One of two side plates of a small spring motor; it goes on last. Places are from the winding arbor: fore/aft, then up.

- Journals of 4.95 mm: winding arbor at 0, 0; crankshaft at 0, 25.2. Pivot of 1.95 mm: 7 fore, 37.3.
- Brake drum's spigot, 4.95 mm: 7 fore, 49.3. Stud, 3 mm: 0, 50.2.
- Five pillars with 3 mm ends: 17.7 fore and aft, 17.7 up and down; and 12 fore, 71 up.
- Two 3 mm pins fixed in the body, 18.5 aft, at 27 and 68.5 up, rest on the plate with the body's weight. When the body is lifted, the motor must be free to drop 1.5 mm, with at least 1 mm to spare.
- Room: 25 mm fore and aft, 23.5 down, 80 up.
- Loads: 29 N from the gears and 13 N from the doll's weight at the crankshaft, up to 90 rpm, oiled.
- 1,500 a year.

Steel journals run well in oiled brass, so the plate is its own bearing. With 1.2 mm of thickness, less 0.3 mm for the lead-in, the crankshaft's journal would see (29 + 13)/(4.95 x 0.9) = 9.4 MPa even if this plate took the whole load, which is mild at 90 rpm.

Outline, windows and hanging slots are laser-cut. The round holes are not: the gears mesh by their centre distances, so all are drilled in one jig, and the bearings are reamed to 5 and 2 mm.

The plate has to find five pillars and the arbors at once. The pillar holes, the crankshaft's bearing and the small pivot's bearing therefore have 0.3 mm lead-ins on the inner face.

The slots are 3.4 mm wide and 6.1 long. The pins rest on their lower ends, which leaves 3.1 mm to drop, twice what is needed. Five windows lighten the plate between the holes.

The part in build123d (millimetres):

```python
"""Left plate, its inner face on XY. Places (y, z) run aft and up from a point 201 below the winding arbor, and are drawn as x and y."""

import math
from build123d import *

UP = (Align.CENTER, Align.CENTER, Align.MIN)
CUT = Mode.SUBTRACT


def polar(radius, degrees, centre=(0, 0)):
    return (centre[0] + radius * math.cos(math.radians(degrees)), centre[1] + radius * math.sin(math.radians(degrees)))


def bore(start, direction, diameter, depth):
    """Inside a BuildPart: a hole from a point along a direction."""
    with Locations(Plane(start, z_dir=direction)):
        Cylinder(diameter / 2, depth, align=UP, mode=CUT)


def mouth(start, direction, diameter, size):
    """Inside a BuildPart: the lead-in of a hole that begins at a point."""
    with Locations(Plane(start, z_dir=direction)):
        Cone(diameter / 2 + size, diameter / 2 - size, 2 * size, align=UP, mode=CUT)


PLATE_T = 1.2
GREAT = dict(module=0.6, teeth=72, shift=-0.3, tip=44)
CRANK_PINION = dict(module=0.6, teeth=12, shift=0.3, tip=8.6)
SECOND = dict(module=0.5, teeth=48, shift=-0.5, tip=24.5)
THIRD = dict(module=0.5, teeth=40, shift=-0.5, tip=20.5)
SMALL_PINION = dict(module=0.5, teeth=8, shift=0.5, tip=5.2)


def apart(wheel, pinion):
    return wheel["module"] * (wheel["teeth"] + pinion["teeth"]) / 2


THIRD_LINE = 120
ARBOR_AT = (0, 201)
CRANK_AT = polar(apart(GREAT, CRANK_PINION), 90, ARBOR_AT)
THIRD_AT = polar(apart(SECOND, SMALL_PINION), THIRD_LINE, CRANK_AT)
GOVERNOR_AT = polar(apart(THIRD, SMALL_PINION), 90, THIRD_AT)
GUIDE_RISE = 25
GUIDE_AT = polar(GUIDE_RISE, 90, CRANK_AT)
PILLAR_RING = 25
PILLAR_END = 3
ANCHOR = 225
PILLARS = [polar(PILLAR_RING, a, ARBOR_AT) for a in (ANCHOR, 315, 45, 135)] + [(-12, 272)]  # four of them cage the mainspring as it runs down
HANGERS = [(18.5, 228), (18.5, 269.5)]
HANGER_D = 3
HANGER_PLAY = 0.4
DROP = 1.5
OVERTRAVEL = 1.2
PLATE = [(-22.5, 178.5), (22.5, 178.5), (22.5, 278), (-17, 278), (-17, 234), (-22.5, 224)]
PLATE_WINDOWS = [(-12.5, 201, 9, 18), (12.5, 201, 9, 18), (0, 187, 16, 8), (3, 265, 15, 13), (14.5, 253, 8, 12)]  # y, z, wide, high
RIVET_HOLE = PILLAR_END + 0.1
SMALL_PIVOT, CRANK_PIVOT, KEY_PIVOT, FAR_PIVOT, DRUM_SPIGOT, PLATE_LEAD = 2, 5, 5, 3, 5, 0.3


def plate_holes(left):
    """(place, diameter, reamed, lead-in) of each round hole in a plate. The left one goes on last, and has lead-ins on its inner face."""
    lead = PLATE_LEAD * left
    return [(ARBOR_AT, KEY_PIVOT if left else FAR_PIVOT, True, 0), (CRANK_AT, CRANK_PIVOT, True, lead), (THIRD_AT, SMALL_PIVOT, True, lead),
            (GOVERNOR_AT, DRUM_SPIGOT if left else SMALL_PIVOT, True, 0), *[(place, RIVET_HOLE, False, lead) for place in PILLARS], (GUIDE_AT, RIVET_HOLE, False, 0)]


def plate_outline():
    with BuildSketch(mode=Mode.PRIVATE) as plate:
        Polygon(*PLATE, align=None)
        fillet(plate.vertices(), 4)
        for y, z, wide, high in PLATE_WINDOWS:
            with Locations((y, z)):
                RectangleRounded(wide, high, 2.5, mode=CUT)
        with Locations(*[(y, z + (HANGER_PLAY + DROP + OVERTRAVEL) / 2) for y, z in HANGERS]):
            SlotCenterToCenter(DROP + OVERTRAVEL, HANGER_D + HANGER_PLAY, rotation=90, mode=CUT)
    return plate.sketch


left = True

with BuildPart() as plate:
    extrude(plate_outline(), PLATE_T, dir=(0, 0, 1))
    for place, d, _, lead in plate_holes(left):
        bore((*place, 0), (0, 0, 1), d, PLATE_T)
        if lead:
            mouth((*place, 0), (0, 0, 1), d, lead)

result = plate.part
```
